- Main beam of one drone wing. Datum: the root seam, 225 mm from the aircraft's middle, where the other wing's spar begins.
- Held between two frames 60.6 mm apart by two cross bolts in 18 mm bushes, 139 and 203 mm inboard.
- Wing panel: 2,206 mm outboard; at least 56 mm between the skins at the spar.
- Bonded inside it: strips of 54 x 2 mm in 7075 at top and bottom, from the inner end to 830 mm outboard, and 3 mm plates beside the bolts.
- Lift at 3 g: 1,900 N, 950 mm out.
- A 10 kg store hangs 710 mm out, on two M8 screws 32 mm apart fore and aft.
- A probe's cable crosses at 2,176 mm.
- Ribs at 3, 340, 676, 1,013, 1,017, 1,300, 1,583, 1,866, 2,149, 2,154 and 2,203 mm.
- 24 a year.

The greatest moment is at the outer bolt: 1,900 N x 1.089 m = 2.07 kN m. A box section puts its metal where that needs it and also resists twist. I take 60 x 50 mm with 1.3 mm walls in 7075-T6, sawn to 2,428 mm. It fits between the frames and leaves height under the upper skin for a packing strip.

With the two bonded strips the second moment is about 224,000 mm4, so the stress is 2.07 million x 25 / 224,000 = 230 MPa, under half the yield. Without them it would be near 450.

The bush holes lie at mid-height, where bending is least, and are reamed through both webs in one pass so that the bolts line up.

Further out the webs have little to do. They get 25 mm holes at a 45 mm pitch, left out at ribs, store and the strips' end. Two 8.5 mm holes below take the store's screws, and one of 10 mm passes the cable.

The part in build123d (millimetres):

```python
"""Main spar."""

from functools import cache
from build123d import *

CUT = Mode.SUBTRACT
PANEL = 2206
SPAR_W = 60
SPAR_DEEP = 50
SPAR_WALL = 1.3
SPAR_IN = 222
LINER_END = 830
WING_BOLTS_U = (-203, -139)
BUSH_D = 18
LIGHTENING_D = 25
RIB_T, HINGE_RIB_T = 6, 3
HINGE_U = 1017
HINGE_PITCH = 283
AILERON_CUT_U = (HINGE_U - HINGE_RIB_T / 2, HINGE_U + 4 * HINGE_PITCH + HINGE_RIB_T / 2)
RIB_PITCH = (AILERON_CUT_U[0] - RIB_T) / 3
RIBS_U = (*(RIB_T / 2 + k * RIB_PITCH for k in range(4)), AILERON_CUT_U[1] + RIB_T / 2, PANEL - RIB_T / 2)
HINGE_RIBS_U = [HINGE_U + k * HINGE_PITCH for k in range(5)]
HARDPOINT_U = 710
HARDPOINT_PITCH = 32
HARDPOINT_HOLE = 8.5
PITOT_U = 2176
PITOT_WAY = 10


def rod(d, a, b):
    """A cylinder from a to b."""
    a, b = Vector(a), Vector(b)
    return Solid.make_cylinder(d / 2, (b - a).length, Plane(a, z_dir=b - a))


HARDPOINT_HOLES = (-HARDPOINT_PITCH / 2, HARDPOINT_PITCH / 2)
SPAR_HOLES = [*((BUSH_D, u) for u in WING_BOLTS_U), (PITOT_WAY, PITOT_U),
              *((LIGHTENING_D, u) for u in range(380, 2120, 45) if min(abs(u - v) for v in (*RIBS_U, *HINGE_RIBS_U, HARDPOINT_U, LINER_END)) > 22)]


@cache
def make_main_spar():
    with BuildPart() as spar:
        with BuildSketch(Plane.YZ.offset(-SPAR_IN)):
            Rectangle(SPAR_W, SPAR_DEEP)
            Rectangle(SPAR_W - 2 * SPAR_WALL, SPAR_DEEP - 2 * SPAR_WALL, mode=CUT)
        extrude(amount=SPAR_IN + PANEL)
        add([rod(d, (u, -SPAR_W, 0), (u, SPAR_W, 0)) for d, u in SPAR_HOLES], mode=CUT)
        add([rod(HARDPOINT_HOLE, (HARDPOINT_U, c, -SPAR_DEEP), (HARDPOINT_U, c, 0)) for c in HARDPOINT_HOLES], mode=CUT)
    return spar.part


result = make_main_spar()
```
